The lid closes a small underwater camera pod and holds one of the two bearings on which the pod pans. The other sits in the pod's opposite wall.

Depths are from the lid's outer face; x is forward from the pan axis.
- Pod: x = -26.5 to 27, 52 mm wide, tail corners 12 mm, nose corners 2. Its rim lies at depth 3. Its room runs from x = -20.3 to 19, 45 wide, with 4 mm corners.
- M2 threads in the rim at x = -24, y = ±12, and x = 23.3, y = ±22.5.
- A 9.98 mm journal enters to depth 6.5. It takes a 10 x 15 x 3 bearing, a 10 x 1.5 O-ring and a 10 x 16 x 1.2 wiper.
- The fork's cheek is 1 mm away. Wiper and O-ring must be replaceable with the bearing left in.
- The bearings must line up within 0.1 mm. Inside the pod, a circuit board along the front wall reaches up to depth 4.5, and a motor aft of x = -7.7 to depth 6.5. Wires loop from depth 8.
- A knock may load the bearing with 200 N. IP67, grit. 40 a year.

Lining up two bearings in separate parts decides this lid. A spigot 1 mm high enters the pod's room with 0.04 mm of play a side, and it is milled in one set-up with the bearing seat. Countersunk screws alone would place the lid only as well as their holes are drilled.

The plate is 3 mm of 6061-T6, too thin for the bearing. An 18 mm boss carries on to depth 6, 0.5 mm short of the motor and well short of the wires. The bearing is bonded into a 15.02 mm seat at its inner end.

The seals go in from outside: a 0.3 mm recess for the wiper, which then stands 0.9 into the 1 mm gap, and a 12.5 mm counterbore that squeezes the O-ring 16%. A 0.7 mm land of the lid's own metal parts O-ring from bearing and takes the water's pressure, so the seals lift out and the bond stays whole.

Round the spigot runs a groove 0.75 deep for a 1 mm cord. The M2 screws are countersunk, to clear the cheek. Hard anodising resists the grit. A coat of 0.04 mm grows 0.02 out of each surface: a seat milled to 15.02 mm would shrink to 14.98 and refuse the bearing, and with the pod's own coat the spigot would lose all its play. The sizes here are therefore those after anodising: for such a coat the seat is milled to 15.06 mm, and the spigot 0.02 mm a side smaller than drawn.

CAD program (CadQuery, mm):

```python
"""Pod lid."""

import cadquery as cq

CLEAR = {1.6: 1.8, 2: 2.2, 2.5: 2.7, 3: 3.4, 4: 4.5, 5: 5.5, 6: 6.6, 8: 8.4}
SUNK_HEAD = {1.6: 3, 2: 4.5}
SLIP_FIT = 0.02

PAN_BEARING = (10, 15, 3)
POD_FRONT = 27
POD_BACK = -26.5
POD_W = 52
POD_TAIL_R = 12
POD_NOSE_R = 2
POD_ROOM = (-20.3, 19, 45, 4)
POD_LID_T = 3
LID_SPIGOT = 1
SPIGOT_PLAY = 0.04  # a side; the walls of the room and of the lid's spigot are each held to half of it
CORD_OUT = 0.3
CORD_W = 1.6
CORD_DEEP = 0.75
BOSS_D = 18
BOSS_H = 6
WIPER_D = 16
WIPER_SEAT = 0.3
RING_BORE, RING_H, LAND_BORE, LAND_T, RING_LEAD_IN = 12.5, 1.8, 10.3, 0.7, 0.2  # the O-ring is squeezed 16% and fills 78% of its groove; water presses it on the land
BEARING_Z = BOSS_H - PAN_BEARING[2]
POD_SPOTS = [(x, s * y) for x, y in ((-24, 12), (23.3, 22.5)) for s in (-1, 1)]


def pod_plate(height):
    return (
        cq.Workplane("XY")
        .moveTo((POD_FRONT + POD_BACK) / 2, 0)
        .rect(POD_FRONT - POD_BACK, POD_W)
        .extrude(height)
        .edges("|Z and <X").fillet(POD_TAIL_R)
        .edges("|Z and >X").fillet(POD_NOSE_R)
    )


def pod_room(height, inset=0, z=0):
    back, front, width, corner = POD_ROOM
    return (
        cq.Workplane("XY", origin=(0, 0, z))
        .moveTo((back + front) / 2, 0)
        .rect(front - back - 2 * inset, width - 2 * inset)
        .extrude(height)
        .edges("|Z").fillet(corner - inset)
    )


def bearing_seat():
    """The room of a pod's wiper, O-ring, land and bearing, from its outer face downward."""
    wiper_r = (WIPER_D + 0.1) / 2
    ring_r = RING_BORE / 2
    land_r = LAND_BORE / 2
    bearing_r = (PAN_BEARING[1] + SLIP_FIT) / 2
    land_z = WIPER_SEAT + RING_H
    return (
        cq.Workplane("XZ")
        .polyline([
            (0, 0),
            (wiper_r, 0),
            (wiper_r, -WIPER_SEAT),
            (ring_r + RING_LEAD_IN, -WIPER_SEAT),
            (ring_r, -WIPER_SEAT - RING_LEAD_IN),
            (ring_r, -land_z),
            (land_r, -land_z),
            (land_r, -land_z - LAND_T),
            (ring_r, -land_z - LAND_T),  # relief of the inner ring
            (ring_r, -BEARING_Z),
            (bearing_r, -BEARING_Z),  # bonded bearing
            (bearing_r, -BOSS_H + 0.3),
            (bearing_r + 0.3, -BOSS_H),
            (0, -BOSS_H),
        ])
        .close()
        .revolve(360, (0, 0), (0, 1))
    )


spigot = pod_room(-POD_LID_T - LID_SPIGOT, SPIGOT_PLAY).faces("<Z").edges().chamfer(0.3)
boss = cq.Workplane("XY").circle(BOSS_D / 2).extrude(-BOSS_H)
cord_groove = pod_room(CORD_DEEP, -CORD_OUT - CORD_W, -POD_LID_T).cut(
    pod_room(CORD_DEEP, -CORD_OUT, -POD_LID_T)
)

lid = (
    pod_plate(-POD_LID_T)
    .union(spigot)
    .union(boss)
    .cut(bearing_seat())
    .cut(cord_groove)
)

# lid screws
result = (
    cq.Workplane("XY")
    .add(lid.val())
    .pushPoints(POD_SPOTS)
    .cskHole(CLEAR[2], SUNK_HEAD[2], 90)
)
```
